- A pair of these reaches forward over a robot table and holds the rail with projector and cameras.
- Datum: the cell's rear face.
- Supports: two roof rails of 40 mm slotted profile pass underneath, centred 20 and 920 mm from the datum, with M8 slot nuts on top.
- Load: the optics rail hangs 1,210 mm from the datum, also by M8 slot nuts. With its equipment it weighs about 6.5 kg, shared by two booms.
- The picture on the table must stay still when the frame is touched.
- Both ends are exposed at about head height for a fitter on a step; they take pressed-in caps.
- 3,000 a year.

Each boom carries about 32 N on an overhang of 290 mm. A 40 × 40 slotted profile with 12 cm⁴ sags 32 × 290² × (900 + 290) / (3 × 70,000 × 120,000) = 0.13 mm, so a deeper section would gain nothing that the picture shows.

The boom is 1,270 mm long and runs 60 mm past the optics rail's centre, enough for the joint and an end cap. Three 9 mm holes go straight down through it, one over each rail. The bolts are dropped in from above and found by the slot nuts, which can slide while the optics are lined up.

The ends are left untapped, because the caps' pegs press into the bare core. It is sawn from 6063-T6, drilled and anodised.

CAD program (build123d, mm):

```python
"""Boom. It runs forward along z from the datum at z = 0, and +x is up. TABLE_BACK to BOOM_END are places in the cell, counted from the robot's first axis, 510 in front of the datum."""

import math
from collections import namedtuple
from build123d import *

SUB = Mode.SUBTRACT


def left(y, x=0, z=0):
    """A face that looks along +y. Its own x is x, its own y is -z."""
    return Plane((x, y, z), x_dir=(1, 0, 0), z_dir=(0, 1, 0))


def top(z, x=0, y=0):
    return Plane((x, y, z), x_dir=(1, 0, 0), z_dir=(0, 0, 1))


def under(z, x=0, y=0):
    return Plane((x, y, z), x_dir=(1, 0, 0), z_dir=(0, 0, -1))


def front(x, y=0, z=0):
    return Plane((x, y, z), x_dir=(0, 1, 0), z_dir=(1, 0, 0))


def polar(r, angle):
    return r * math.cos(math.radians(angle)), r * math.sin(math.radians(angle))


def normals(rounds):
    """The outward direction of each straight that joins a round (u, v, radius) to the next, anticlockwise. A negative radius is a hollow."""
    return [math.degrees(math.atan2(b[1] - a[1], b[0] - a[0]) - math.acos((a[2] - b[2]) / math.dist(a[:2], b[:2]))) for a, b in zip(rounds, rounds[1:] + rounds[:1])]


def arcs_of(rounds):
    """For each round: centre, radius, the direction at which its arc starts, and its sweep."""
    if len(rounds) == 1:
        return [(Vector(rounds[0][:2]), rounds[0][2], 90, 360)]
    ways = normals(rounds)
    return [(Vector(u, v), r, ways[k - 1], (ways[k] - ways[k - 1]) % 360 - 360 * (r < 0)) for k, (u, v, r) in enumerate(rounds)]


def outline(rounds, inset=0):
    """The face that a string drawn round the rounds encloses."""
    arcs = [[c + Vector(polar(r - inset, a + sweep * t)) for t in (0, 0.5, 1)] for c, r, a, sweep in arcs_of(rounds)]
    if len(rounds) == 1:
        return Face(Wire.make_circle(rounds[0][2] - inset, top(0, *rounds[0][:2])))
    return Face(Wire([e for a, b in zip(arcs, arcs[1:] + arcs[:1]) for e in (Edge.make_three_point_arc(*a), Edge.make_line(a[2], b[0]))]))


def eased(corners):
    """Lines and arcs through corners (u, v) or (u, v, radius)."""
    edges, here = [], Vector(corners[0][:2])
    for a, b, c in zip(corners, corners[1:], corners[2:]):
        p, radius = Vector(b[:2]), b[2] if len(b) > 2 else 0
        to, on = (Vector(a[:2]) - p).normalized(), (Vector(c[:2]) - p).normalized()
        half = math.radians(to.get_angle(on)) / 2
        leg = radius / math.tan(half)
        edges.append(Edge.make_line(here, p + to * leg))
        if radius:
            edges.append(Edge.make_three_point_arc(p + to * leg, p + (to + on).normalized() * (radius / math.sin(half) - radius), p + on * leg))
        here = p + on * leg
    return [*edges, Edge.make_line(here, Vector(corners[-1][:2]))]


def shape_of(corners):
    """The face inside a closed run of corners; the first one is sharp."""
    return Face(Wire(eased([*corners, corners[0]])))


def spun(corners, at=Plane.XY):
    """A solid of revolution about z, from corners (radius, z) or (radius, z, edge radius)."""
    return at * Solid.revolve(Plane.XZ * shape_of(corners), 360, Axis.Z)


def prism(face, low, high, at=Plane.XY):
    return at * Solid.extrude(Pos(0, 0, low) * face, (0, 0, high - low))


def band(inner, outer, low, high, at=Plane.XY):
    """A ring between two radii."""
    return spun([(inner, low), (outer, low), (outer, high), (inner, high)], at)


def rise(length, degrees):
    return length * math.tan(math.radians(degrees))


PITCH = {3: 0.5, 4: 0.7, 5: 0.8, 6: 1, 8: 1.25, 10: 1.5, 12: 1.75, 16: 1.5}
CLEAR = {3: 3.4, 4: 4.5, 5: 5.5, 6: 6.6, 8: 9, 10: 11}
LEAD_IN = 0.5
CENTRE = ((0, 0),)
Drilled = namedtuple("Drilled", "name face spots d depth point", defaults=(20,))  # point: slope of the drill's tip
Tapped = namedtuple("Tapped", "name face spots d depth")  # drilled three pitches deeper
Reamed = namedtuple("Reamed", "name face spots d depth")  # drilled 2 deeper
Pocket = namedtuple("Pocket", "name face spots d depth")
Seat = namedtuple("Seat", "name face spots d depth")  # H7, with a lead-in
Groove = namedtuple("Groove", "name face spots d depth")  # for a circlip; depth: of its floor
Track = namedtuple("Track", "name face spots d depth")  # for an O-ring in a face; d: of its middle
Rebate = namedtuple("Rebate", "name face spots d depth")  # seat of a face seal; d: of the spigot that centres it
CLIP_W = 1.3
TRACK_W = 4
REBATE_W = 6
Window = namedtuple("Window", "name face rounds inset depth")


def pilot_of(hole):
    """Diameter and depth of the drill that goes before a tap or a reamer."""
    if isinstance(hole, Tapped):
        return round(hole.d - PITCH[hole.d] + 0.01, 1), hole.depth + 3 * PITCH[hole.d]
    return (round(hole.d - 0.2, 1), hole.depth + 2) if isinstance(hole, Reamed) else (hole.d, hole.depth)


def span_of(groove):
    """Inner and outer radius of a groove in a face."""
    r = groove.d / 2
    return (r, r + REBATE_W) if isinstance(groove, Rebate) else (r - TRACK_W / 2, r + TRACK_W / 2)


def machine(features):
    """Cuts the features from the part that is being built."""
    for f in features:
        if isinstance(f, Window):
            add(prism(outline(f.rounds, f.inset), -f.depth, 0, f.face), mode=SUB)
            continue
        r, (drill, deep) = f.d / 2, pilot_of(f)
        if isinstance(f, (Track, Rebate)):
            add(band(*span_of(f), -f.depth, 0, f.face), mode=SUB)
            continue
        if isinstance(f, Pocket):
            wall = [(r, 0), (r, -f.depth), (0, -f.depth)]
        elif isinstance(f, Groove):
            wall = [(1, 0), (1, CLIP_W - f.depth), (r, CLIP_W - f.depth), (r, -f.depth), (0, -f.depth)]
        elif isinstance(f, Seat):
            wall = [(r + LEAD_IN, 0), (r, -LEAD_IN), (r, -f.depth), (0, -f.depth)]
        else:
            step = [] if isinstance(f, Drilled) else [(r, -f.depth), (drill / 2, -f.depth)]
            wall = [(r, 0), *step, (drill / 2, -deep), (0, -deep - rise(drill / 2, f.point if isinstance(f, Drilled) else 20))]
        with Locations(f.face):
            with Locations(*f.spots):
                add(spun([(0, 0), *wall]), mode=SUB)


P, SLOT, LIP, SLOT_W, SLOT_DEEP, CORE = 40, 8, 4.5, 20, 12, 6.8  # slotted profile
TABLE_BACK = -510
POST_X = 410
BACK_X = TABLE_BACK + P / 2
OPTICS_X = 700
BOOM_END = 760
FOOT_M = 12
Profile = namedtuple("Profile", "cells closed length holes tapped slit", defaults=(0,))  # along z from 0; holes are (z, axis, offset along x); the closed slot is opened as far as slit


def section_of(cells, closed):
    """Outline and voids of a profile of so many cells in a row along x; closed: no slot in its +x face."""
    h, middles = P / 2, [P * (k - (cells - 1) / 2) for k in range(cells)]
    slot = [(SLOT / 2, 0), (SLOT / 2, LIP), (SLOT_W / 2, LIP), (SLOT_W / 2, LIP + 2.5), (SLOT / 2 + 1, SLOT_DEEP)]
    slot = [(-u, v) for u, v in slot] + slot[::-1]
    half = lambda shut: [(middles[0] - h, -h), *[(x + u, v - h) for x in middles for u, v in slot], (middles[-1] + h, -h), *[(middles[-1] + h - v, u) for u, v in slot * (not shut)]]
    voids = [[(x + 10 + 7 * k, 14 * s) for k, s in ((0.5, 1), (0.5, 0.4), (0, 0.1), (0, -0.1), (0.5, -0.4), (0.5, -1))] for x in middles[:-1]]
    voids = [void + [(2 * x + P - u, v) for u, v in void[::-1]] for void, x in zip(voids, middles)]
    voids += [[(x + sx * u, sy * v) for u, v in ((12.5, 12.5), (18, 12.5), (18, 18), (12.5, 18))] for x, sx in ((middles[0], -1), (middles[-1], 1)) for sy in (1, -1)]
    voids += [[(middles[-1] + h - v, u) for u, v in slot[2:-2]]] * closed
    return half(closed) + [(-u, -v) for u, v in half(False)], voids, middles


def profile_cuts(p):
    across = {"x": lambda z, x: front(P * p.cells / 2, 0, z), "y": lambda z, x: left(P / 2, x, z)}
    cores = [(x, 0) for x in section_of(p.cells, p.closed)[2]]
    return ([Drilled("bolt", across[axis](z, x), CENTRE, CLEAR[8], P * (p.cells if axis == "x" else 1) + 1) for z, axis, x in p.holes]
            + [Tapped("foot" if end == "foot" else "end bolt", top(p.length) if end == "end" else under(0), cores, FOOT_M if end == "foot" else 8, 26) for end in p.tapped])


def slit_of(p):
    face = Plane((P * p.cells / 2, 0, 0), x_dir=(0, 0, 1), z_dir=(1, 0, 0))
    return [Window("slot for the pane", face, [(p.slit, 0, SLOT / 2), (-SLOT, 0, SLOT / 2)], 0, LIP + 1)] if p.slit else []


def extrusion(p, low=0, high=0):
    outside, voids, middles = section_of(p.cells, p.closed)
    with BuildSketch(Plane.XY.offset(low)) as section:
        add(shape_of(outside))
        for void in voids:
            add(shape_of(void), mode=SUB)
        with Locations(*[(x, 0) for x in middles]):
            Circle(CORE / 2, mode=SUB)
    return Solid.extrude(section.sketch.face(), (0, 0, p.length + high - low))


BOOM = Profile(1, False, BOOM_END - TABLE_BACK, [(x - TABLE_BACK, "x", 0) for x in (BACK_X, POST_X, OPTICS_X)], ())
p = BOOM

with BuildPart() as bar:
    add(extrusion(p))
    machine(profile_cuts(p) + slit_of(p))

result = bar.part
```
